- Closes the front underside of a robot vacuum and carries its battery: 0.4 kg, 143 × 38 mm, centre (13, −91.5), underside z 12. Datum: floor under the body's centre; x left, y rearward, z up.
- Chassis: floor at z 20.5, radius 161 about (0, 2). Screw posts ST2.9 end at z 14.6, at (0, −60), (−66, −60), (−72, −94), (92, −100), (118, −86), (30, −119).
- Holds up 4 mm hinge pins: y −60, z 16.5, x ±28 and ±38.
- Bears an arm's 7 mm journal, z 15.6 to 22.6, at (−76, −128.4). A brush 54 mm from it swings from 144° to 204° and takes 32 mm across.
- Keep free: caster, 42 mm, (0, −134.5); wheels beyond x ±104 behind y −78; roller behind y −52; sensors 18 × 8 at (±41, −144.5), turned ±15°, and 13 mm at (−42, −121.5); speaker (63, −129.5).
- Slides over 15 mm sills; V-0.
- 300,000 a year.

The cover holds the battery, closes two bearings and is the skid that meets sills. It is moulded in flame-retardant PC-ABS, as it lies against the cells.

The underside is flat at z 10 out to a radius of 150, with a 2 mm wall, so the battery rests straight on it. From there a ramp of 36° climbs to z 19.9, 4.9 above the highest sill.

Two pairs of blocks rise to z 14.35 and keep the hinge pins in their slots with 0.15 of play. A boss with a 7.2 mm bore, 7.3 deep, takes the arm's journal. Both bearings are therefore closed by the same six screws. Their heads sit 2.6 deep, just below the surface, and catch nothing.

The brush needs more than a hole, since it swings as it turns. An open bay is cut through the right edge, and the rim beside it is lowered for the arm. The speaker sounds through seven 3 mm holes.

CAD program (CadQuery, mm):

```python
"""Bottom cover."""

import math
import cadquery as cq

DRAFT = 0.6
CLEAR = 3.3
HEAD_ROOM = 6.4
COVER_Z = 10
FLOOR_Z = 20.5
NOTCH = (-60, -53.5, -28.5, -20.5)
FRONT_AT = (0, 2)
FRONT_R = 167
FLOOR_R = 161
COVER_FLAT_R = 150
COVER_END = -53.5
COVER_NOSE = (163.4, 19.9)  # radius and height at which the cover's ramp ends, above the highest sill
COVER_SCREWS, COVER_SEAT = [(0, -60), (-66, -60), (-72, -94), (92, -100), (118, -86), (30, -119)], 12.6
CLIFFS = [(side * 41, -144.5, side * 15) for side in (1, -1)]
CLIFF, CARPET_AT, CARPET_D = (18, 8), (-42, -121.5), 13
SPEAKER_AT = (63, -129.5)
COARSE = 0.6
PINION = 14
COMPOUND = 46
WELL_X = (103.8, 145)
WELL_Y = (-78, 27)
CASTER_AT = (0, -134.5)
CASTER_WELL = 42
ARM_PIVOT, ARM_REST, ARM_SWING, ARM_R, DRUM_R = (-76, -128.4), 143.7, 60, 17, 16.3
ARM_L = 3 * COARSE * (PINION + COMPOUND) / 2
ARM_Z = (22.6, 34)
ARM_BELLY = 18.6
BRUSH_BAY = [(1 - WELL_X[0], -70), (-88, -123.5), (-104, -146)]  # edge of the bottom cover, which the hub and its arms swing past
FRAME_HINGE = (-60, 16.5)
FRAME_ARM_X = 33
FRAME_LUG_X = 4.6


def polar(radius, angle, about=(0, 0)):
    return about[0] + radius * math.cos(math.radians(angle)), about[1] + radius * math.sin(math.radians(angle))


def from_nose(radius, angle):
    """A place so many degrees left of the nose."""
    return polar(radius, angle - 90)


def belt(plane, *circles):
    """The outline that a belt takes anticlockwise round circles (x, y, radius)."""
    pairs = list(zip(circles, circles[1:] + circles[:1]))
    normals = [math.degrees(math.atan2(b[1] - a[1], b[0] - a[0]) - math.acos((a[2] - b[2]) / math.dist(a[:2], b[:2]))) for a, b in pairs]
    path = plane.moveTo(*polar(circles[0][2], normals[-1], circles[0]))
    for i, (circle, way, before) in enumerate(zip(circles, normals, normals[-1:] + normals)):
        if i:
            path = path.lineTo(*polar(circle[2], before, circle))
        middle = before + (way - before) % 360 / 2
        path = path.threePointArc(polar(circle[2], middle, circle), polar(circle[2], way, circle))
    return path.close()


def discs(places, diameter, z0, z1, draft=0):
    """Round prisms, at their true size at z0, narrowing by the draft on the way to z1."""
    return cq.Workplane(origin=(0, 0, z0)).pushPoints(places).circle(diameter / 2).extrude(z1 - z0, taper=draft)


def spun(*corners):
    """The solid of a profile (radius, z) about the upright axis of the front."""
    return cq.Workplane("XZ", origin=(*FRONT_AT, 0)).polyline(corners).close().revolve(360, (0, 0, 0), (0, 1, 0))


BRUSH_AT = polar(ARM_L, ARM_REST, ARM_PIVOT)
ARM_ROOM = ARM_R + 3
FRAME_LUGS = [(s * FRAME_ARM_X + t * FRAME_LUG_X, FRAME_HINGE[0]) for s in (1, -1) for t in (1, -1)]
GRILLE = [SPEAKER_AT] + [polar(7, angle, SPEAKER_AT) for angle in range(0, 360, 60)]

top, inside = FLOOR_Z, COVER_Z + 2

# the room inside the cover, less the caster's wall and the bosses
wall_y = CASTER_AT[1] + CASTER_WELL / 2 - 4
caster_wall = discs([CASTER_AT], CASTER_WELL + 3.4, inside, top, DRAFT).intersect(
    cq.Workplane(origin=(0, (wall_y - 170) / 2, inside)).rect(60, wall_y + 170).extrude(top - inside, taper=DRAFT)
)
room = (
    spun((0, inside), (COVER_FLAT_R - 0.7, inside), (FLOOR_R - 2, top - 1.5), (FLOOR_R - 1.9, top), (0, top))
    .cut(caster_wall)
    .cut(discs([ARM_PIVOT], 11, inside, ARM_Z[0], DRAFT))
    .cut(discs(COVER_SCREWS, HEAD_ROOM + 3.4, inside, COVER_SEAT + 2, 3))
    # close the roller's hinge
    .cut(cq.Workplane(origin=(0, 0, inside)).pushPoints(FRAME_LUGS).rect(4.2, 4.2).extrude(FRAME_HINGE[1] - 2.15 - inside))
)
cover = spun((0, COVER_Z), (COVER_FLAT_R, COVER_Z), COVER_NOSE, (COVER_NOSE[0] + 0.1, top), (0, top)).cut(room)

# straight rear edge and the wheel wells
cover = cover.cut(cq.Workplane(origin=(-200, COVER_END, COVER_Z)).box(400, 200 - COVER_END, top - COVER_Z, centered=False))
well_x = WELL_X[0] - 1
for side in (1, -1):
    well = (
        cq.Workplane(origin=(side * (well_x + 200) / 2, WELL_Y[0] / 2, COVER_Z))
        .rect(200 - well_x, -WELL_Y[0])
        .extrude(top - COVER_Z)
        .edges("|Z")
        .fillet(3)
    )
    cover = cover.cut(well)

# the brush arm passes over the rim, and the brush's hub through a bay
arm_depth = top - (ARM_BELLY - 1.2)
arm_room = belt(
    cq.Workplane(origin=(0, 0, top)),
    (*ARM_PIVOT, ARM_ROOM),
    (*BRUSH_AT, DRUM_R + 1),
    (*polar(ARM_L, ARM_REST + ARM_SWING, ARM_PIVOT), ARM_ROOM + 2),
    (*from_nose(FRONT_R, NOTCH[3] - 3.5), 12),
).extrude(-arm_depth, taper=4)
arm_room = arm_room.cut(discs([ARM_PIVOT], 16, top, top - arm_depth, -4))
bay = (
    cq.Workplane(origin=(0, 0, COVER_Z))
    .polyline([*BRUSH_BAY, (-200, BRUSH_BAY[-1][1]), (-200, BRUSH_BAY[0][1])])
    .close()
    .extrude(top - COVER_Z)
    .edges("|Z")
    .edges(">X")
    .fillet(6)
)
cover = cover.cut(arm_room).cut(bay)

# the arm's pivot and the caster's well
cover = (
    cover.union(discs([ARM_PIVOT], 10.8, ARM_BELLY - 2, ARM_Z[0] - 0.2, DRAFT))
    .cut(discs([ARM_PIVOT], 7.2, ARM_Z[0], ARM_Z[0] - 7.5, DRAFT))
    .cut(discs([CASTER_AT], CASTER_WELL + 0.2, COVER_Z, top, DRAFT))
)

# windows of the cliff sensors
window = cq.Sketch().rect(CLIFF[0] + 1, CLIFF[1] + 1).vertices().fillet(1.5)
for x, y, angle in CLIFFS:
    cliff = (
        cq.Workplane(origin=(x, y, top))
        .transformed(rotate=(0, 0, angle))
        .placeSketch(window)
        .extrude(COVER_Z - top, taper=DRAFT)
    )
    cover = cover.cut(cliff)

# carpet sensor, speaker and screws
result = (
    cover.cut(discs([CARPET_AT], CARPET_D + 1, COVER_Z, inside))
    .cut(discs(GRILLE, 3, COVER_Z, top))
    .cut(discs(COVER_SCREWS, HEAD_ROOM, COVER_Z, COVER_SEAT, 2))
    .cut(discs(COVER_SCREWS, CLEAR, COVER_Z, top))
)
```
